- Covers one side of a round robot's body; a second one covers the other side.
- Datum: the robot's axis, and a level 5 mm above the underside of the body's floor. The floor is a flat disc, 10 mm thick and 249.5 mm in radius; its upper 5 mm stand inside the shell.
- Outer radius 253 mm. Strips 18 mm wide cover the front and rear seams; leave 0.6 mm beside them.
- A light ring of 249.7 mm radius must show from 734 mm up.
- Supports: curved pads at radius 249.95 mm, reaching 42 mm from the seam's centreline; at 25.5, 355.5 and 687.5 mm up at one seam, 50.5, 380.5 and 712.5 mm at the other.
- A frame post inside reaches 207.5 mm out to the side.
- Fans draw air through it: at least 50 cm² open near the top, even beside a wall.
- 24 GHz radars look out through it at 45°, from 705 mm up.
- Wiped with disinfectant. 300 a year.

Radar must pass, so the shell is plastic. At 300 a year, vacuum forming gives a large shaped skin from one cheap tool. The half round's arc is π/2 times its width, and the sheet must also cover the tool's two half-round ends, which are trimmed off. Its area grows about 2.1 times, so a 6 mm ABS sheet thins to about 2.8 mm on average, near the 3 mm drawn; a 5 mm sheet would leave only 2.4 mm.

The edges stop 9.6 mm from the centre plane. There the wall still leans 2.2° to the pull, and the shell leaves its tool. Turned half round, the shell meets its supports at the same heights, so one shape fits both sides.

A flat recess lies 222 mm from the centre plane, 31 mm inside the round. A wall alongside cannot close it, so the air slots go at its top. There the surface overhangs, so falling drops mostly miss them. Its inner face clears the frame post by 11.5 mm, enough for a filter.

A router cuts 37 slots, 3 mm wide, under an arch: about 58 cm². Large blends at the recess help the sheet to stretch evenly. The areas at 45° stay unpierced for the radars.

CAD program (CadQuery, mm):

```python
"""Body shell."""

import math
import cadquery as cq

SKIN_R = 253
WALL = 3
SEAM = 0.6
PLATE_T = 5
LID_Z, SLOT_H = 277, 25
FLOOR_Z = LID_Z + PLATE_T + SLOT_H
FLOOR_LIP = 5
BODY_Z = FLOOR_Z + FLOOR_LIP
BODY_TOP = 1046
BODY_H = BODY_TOP - BODY_Z
FLAT_Y, FLAT_Z, SCOOP_ANGLE, SCOOP_R, SCOOP_BLEND = 222, (403, 971), 35, 65, 50
VENT_COUNT, VENT_PITCH, VENT_W, VENT_Z, VENT_TOP, VENT_R = 37, 6.7, 3, 948, 1021, 148
STRIP_W = 18


def body_form(inset, over=0):
    """The body's shape, that far under its skin and that much longer at each end, with the recess on its +y side."""
    slope = math.radians(SCOOP_ANGLE)
    y, depth = FLAT_Y - inset, 2 * (SKIN_R - FLAT_Y)
    low, high = FLAT_Z[0] - BODY_Z - inset * math.tan(slope / 2), FLAT_Z[1] - BODY_Z + inset * math.tan(slope / 2)
    recess = (
        cq.Workplane("YZ", origin=(-SKIN_R, 0, 0))
        .polyline([(y, low), (y + depth, low - depth / math.tan(slope)), (y + depth, high + depth / math.tan(slope)), (y, high)])
        .close()
        .extrude(2 * SKIN_R)
        .edges("|X")
        .edges("<Y")
        .fillet(SCOOP_R + inset)
    )

    def on_rim(edge):
        p = edge.positionAt(0.5)
        return abs(math.hypot(p.x, p.y) - SKIN_R + inset) < 0.01 and p.y > y - 1 and 5 < p.z < BODY_H - 5

    return (
        cq.Workplane("XY", origin=(0, 0, -over))
        .circle(SKIN_R - inset)
        .extrude(BODY_H + 2 * over)
        .cut(recess)
        .edges()
        .filter(on_rim)
        .fillet(SCOOP_BLEND - inset)
    )


def vent_slots():
    """Each slot's x, and the heights of its two end centres."""
    xs = [(k - VENT_COUNT // 2) * VENT_PITCH for k in range(VENT_COUNT)]
    return [(x, VENT_Z - BODY_Z + VENT_W / 2, VENT_TOP - BODY_Z - VENT_W / 2 - VENT_R + math.sqrt(VENT_R ** 2 - x * x)) for x in xs]


half = cq.Workplane("XY", origin=(0, STRIP_W / 2 + SEAM, SEAM / 2)).box(
    2 * SKIN_R + 10, SKIN_R + 10, BODY_H + 10, centered=(True, False, False)
)

vents = cq.Workplane("XZ")
for x, z0, z1 in vent_slots():
    vents = vents.moveTo(x, (z0 + z1) / 2).slot2D(z1 - z0 + VENT_W, VENT_W, 90)
vents = vents.extrude(-SKIN_R - 5)

result = body_form(0).cut(body_form(WALL, 5)).intersect(half).cut(vents)
```
